This piece carries the foam safety bumper at the back of a 204 kg tracked robot. Measured from the robot's middle, two upright steel plates, each 2.5 mm thick, hold it with their inner faces at 95 mm on either side. The bumper's aluminium profile is 500 mm long and 60 high, lies against the piece's rear face, and has M6 threads, 12 mm deep, at 55 and 150 mm on both sides. Its lead leaves forward at the middle in a sleeve 10 mm thick and 27 mm long. If a drive fails to cut out, the tracks push with all their grip, 1.4 kN, and an obstacle may meet just one end of the bumper. It works outdoors and in wet greenhouses; 60 a year are needed.

The worst case is 1.4 kN at one end, 152 mm outside a plate: 213 N m. Square steel tube of 25 × 25 × 2 mm, with its rounded corners, has a section modulus of about 1,190 mm³, so it sees 180 MPa against the 235 of S235. A 20 mm tube of the same wall would pass 300 MPa and bend. It is sawn to 500 mm, the profile's full length, and drilled.

The screws must clamp the rear wall alone, or they would crush the tube. So each has a 12 mm hole in the front wall, which lets the head and the key through, and a 6.6 mm hole in the rear one. The holes cost most at the inner screws, where about 168 N m is left and the stress is some 230 MPa. That is only just under yield, so I count on the bumper's own profile, screwed along the tube, to share the load. One more 12 mm hole passes both walls in the middle for the lead's sleeve.

The part in CadQuery (millimetres):

```python
"""Tail bar."""

import cadquery as cq

CLEAR = {3: 3.4, 4: 4.5, 5: 5.5, 6: 6.6, 8: 9, 10: 11, 12: 13}  # clearance holes, ISO 273
BUMPER_WALL = 2
TAIL_BAR = 25
CUSHION = (500, 60, 100)
CUSHION_SCREWS = (-150, -55, 55, 150)


def box_tube(w, h, wall, r, length):
    """Along x, about its middle."""
    outer = cq.Workplane().box(length, w, h).edges("|X").fillet(r)
    inner = cq.Workplane().box(length, w - 2 * wall, h - 2 * wall)
    if r > wall:
        inner = inner.edges("|X").fillet(r - wall)
    return outer.cut(inner)


TAIL_SECTION = (TAIL_BAR, TAIL_BAR, BUMPER_WALL, 2 * BUMPER_WALL)
TAIL_WAY = 12  # the bumper's lead passes both walls; its screws' heads pass the front one, and clamp the rear one alone

spots = [(x, 0) for x in CUSHION_SCREWS]

result = (
    box_tube(*TAIL_SECTION, CUSHION[0])
    .faces("<Y").workplane(origin=(0, 0, 0))
    .hole(TAIL_WAY)
    .faces("<Y").workplane(origin=(0, 0, 0))
    .pushPoints(spots)
    .hole(TAIL_WAY, 5)
    .faces(">Y").workplane(origin=(0, 0, 0))
    .pushPoints(spots)
    .hole(CLEAR[6], 5)
)
```
